An inspection drone has a lamp on each side of its camera. This is the left lamp's housing, 300 a year.

Datum: the lamp's centre; +x toward the camera, y rearward, z up.

- Inside sits a heat sink 23 mm long and 28.6 mm high, ending at y 13. Eight LEDs, 5 mm square, lie on four facets facing 21° and 75° above and below level. Their faces are 14.7 and 14.2 mm from the centre, at x ±5; 1.5 mm away from level along the shallow facets, 2.5 mm forward on the steep ones.
- A 25 x 25 x 6 mm fan stands against the sink's inner end and blows along it.
- A flat lid, 36 x 30.4 mm, closes the rear at y 13.
- The frame plate's top lies at z -15.5, behind y 2, with M3 screws from below at (±6, 9.5) into the sink.

The lamp makes 30 W, and the sink may reach 80 °C. Flat walls are met 25 mm ahead, turned 12° to x. Protect the LEDs from objects that brush past.

Heat goes out through the sink and the air, so the housing has to guide the air, let the light out and survive 80 °C. PA12 does that, and powder printing suits a thin faceted shell with many small windows.

Its front follows the sink's four facets with a 1 mm wall, 0.3 mm clear of the LEDs. Each LED has its own 6 mm window, flared outward by 25 degrees so that the wall cuts off little light. At both ends a guard 6 mm wide reaches y -18.5, ahead of the rib on the facets' ridge, which ends at -18, so a flat object touches the guards first.

The fan drops into a pocket at the inner end, behind a grille with three ribs across. Warm air leaves through an opening low in the outer end. Everything goes in from the open rear.

The underside behind y 0 is flat at z -15.5 and only 1.2 mm thick under the sink. The M3 screws pass through it into the metal and clamp the housing between sink and plate.

The part in build123d (millimetres):

```python
"""Left pod housing."""

import math
from build123d import *

PLATE_TOP = 86
CLEAR_M3 = 3.4
PLAY = 0.3                       # between a printed or moulded face and what it must clear
POD_Z = 101.5
POD_END, POD_HALF, POD_NOSE, POD_BACK = 19, 13, 18.5, 13
POD_TOP, GUARD_TOP, GUARD_BOTTOM = 15.8, 16.2, -18.2
FACETS = [(21, 16, 1.5), (75, 15.5, -2.5)]  # angle above level, distance from the axis, place of the LEDs along it
POD_RIB = (1.4, 18)              # along the front ridge: width, reach
POD_WALL, END_WALL, POD_SCREWS = 1, 1.2, [(-6, 9.5), (6, 9.5)]
LED = 5
LED_PITCH = 10
LED_BOARD = (23, 8, 0.8)
SINK_LENGTH = LED_BOARD[0]
SINK_HALF = 14.3
POD_FAN = (25, 6, 3)             # size, thickness, corner radius
CUT = Mode.SUBTRACT
BOTH = (-1, 1)


def polar(radius, angle, centre=(0, 0)):
    return centre[0] + radius * math.cos(math.radians(angle)), centre[1] + radius * math.sin(math.radians(angle))


def outline(points, mode=Mode.ADD):
    Polygon(*points, align=None, mode=mode)


def patch(x0, x1, y0, y1, radius=0, mode=Mode.ADD):
    """A rectangle between its limits."""
    with Locations(((x0 + x1) / 2, (y0 + y1) / 2)):
        if radius:
            RectangleRounded(abs(x1 - x0), abs(y1 - y0), radius, mode=mode)
        else:
            Rectangle(abs(x1 - x0), abs(y1 - y0), mode=mode)


def block(x0, x1, y0, y1, z0, z1, mode=Mode.ADD):
    """A box between its limits."""
    with Locations(((x0 + x1) / 2, (y0 + y1) / 2, (z0 + z1) / 2)):
        Box(abs(x1 - x0), abs(y1 - y0), abs(z1 - z0), mode=mode)


def rounds(axis, spots, diameter, start, end, mode=Mode.ADD):
    """Bosses or holes along an axis, from start to end; spots give the other two coordinates in the order x, y, z."""
    turn = {"x": (0, 90, 0), "y": (90, 0, 0), "z": (0, 0, 0)}[axis]
    k = "xyz".index(axis)
    with Locations(*[(*spot[:k], (start + end) / 2, *spot[k:]) for spot in spots]):
        Cylinder(diameter / 2, abs(end - start), rotation=turn, mode=mode)


def pod_section(depth, top, bottom):
    """Four facets in front, depth under the housing's, running into a square back."""
    (a, near, _), (b, far, _) = FACETS
    (ca, sa), (cb, sb), near, far = polar(1, a), polar(1, b), near - depth, far - depth
    knee = (-(near * sb - far * sa) / (ca * sb - cb * sa), (ca * far - cb * near) / (ca * sb - cb * sa))
    ridge = lambda z: ((z * sb - far) / cb, z)
    upper, lower = [knee, ridge(top), (POD_BACK, top)], [knee, ridge(bottom), (POD_BACK, bottom)]
    return [(-near / ca, 0), *[(y, -z) for y, z in lower], *reversed(upper)]


def facet_places(depth, side=1):
    """The middle of each LED board, from the top facet down: x toward the pod's outer end, z outward."""
    places = []
    for (angle, distance, along), s in zip([*reversed(FACETS), *FACETS], (1, 1, -1, -1)):
        c, h = polar(1, angle)
        out, onward = Vector(0, -c, s * h), Vector(0, h, s * c)
        places.append(Plane(out * (distance - depth) + onward * along, x_dir=(side, 0, 0), z_dir=out).location)
    return places


LED_SPOTS = [(s * LED_PITCH / 2, 0) for s in BOTH]
FAN_Y = POD_BACK - POD_FAN[0] / 2
side = -1

seat, room, (size, _, radius) = POD_Z - PLATE_TOP, POD_END - END_WALL, POD_FAN
with BuildPart() as pod:
    for s in BOTH:
        with BuildSketch(Plane.YZ.offset(s * POD_HALF)) as guard:
            patch(-POD_NOSE, POD_BACK, GUARD_BOTTOM, GUARD_TOP)
            fillet(guard.vertices().group_by(Axis.X)[0], 14)
        extrude(amount=s * (POD_END - POD_HALF))
    chamfer(pod.edges().filter_by(Plane.YZ).filter_by(lambda e: abs(e.center().X) > POD_HALF + 1), 0.6)
    with BuildSketch(Plane.YZ):
        outline(pod_section(0, POD_TOP, seat))
    extrude(amount=POD_HALF + 1, both=True)
    block(-POD_HALF - 1, POD_HALF + 1, -POD_RIB[1], 1 - POD_RIB[1], -POD_RIB[0] / 2, POD_RIB[0] / 2)
    block(-POD_END - 1, POD_END + 1, 0, POD_BACK + 1, GUARD_BOTTOM - 1, -seat, CUT)
    with BuildSketch(Plane.YZ.offset(room)):
        outline(pod_section(POD_WALL, SINK_HALF + PLAY, SINK_HALF))
    extrude(amount=-room - SINK_LENGTH / 2 - 2 * PLAY, mode=CUT)
    with BuildSketch(Plane.YZ.offset(-room)):  # the fan's pocket
        patch(POD_BACK - size - 0.2, POD_BACK + 2 * radius, -size / 2 - 0.2, size / 2 + 0.2, radius + 0.6)
    extrude(amount=room - SINK_LENGTH / 2 - PLAY, mode=CUT)
    for place in facet_places(POD_WALL + 0.05):
        with BuildSketch(Plane(place)):
            with Locations(*LED_SPOTS):
                RectangleRounded(LED + 1, LED + 1, 0.6)
        extrude(amount=POD_WALL + 0.2, taper=-25, mode=CUT)
    with BuildSketch(Plane.YZ.offset(-room)):
        with Locations((FAN_Y, 0)):
            Circle(size / 2 - 1.5)
            Circle(size / 5, mode=CUT)
            with PolarLocations(0, 3):
                Rectangle(size, 1.2, mode=CUT)
    extrude(amount=-END_WALL, mode=CUT)
    block(room - 1, POD_END + 1, 2, POD_BACK + 1, -SINK_HALF + 1, 0, CUT)
    rounds("z", POD_SCREWS, CLEAR_M3, GUARD_BOTTOM, -SINK_HALF + 0.1, CUT)
    if side < 0:
        mirror(about=Plane.YZ, mode=Mode.REPLACE)

result = pod.part
```
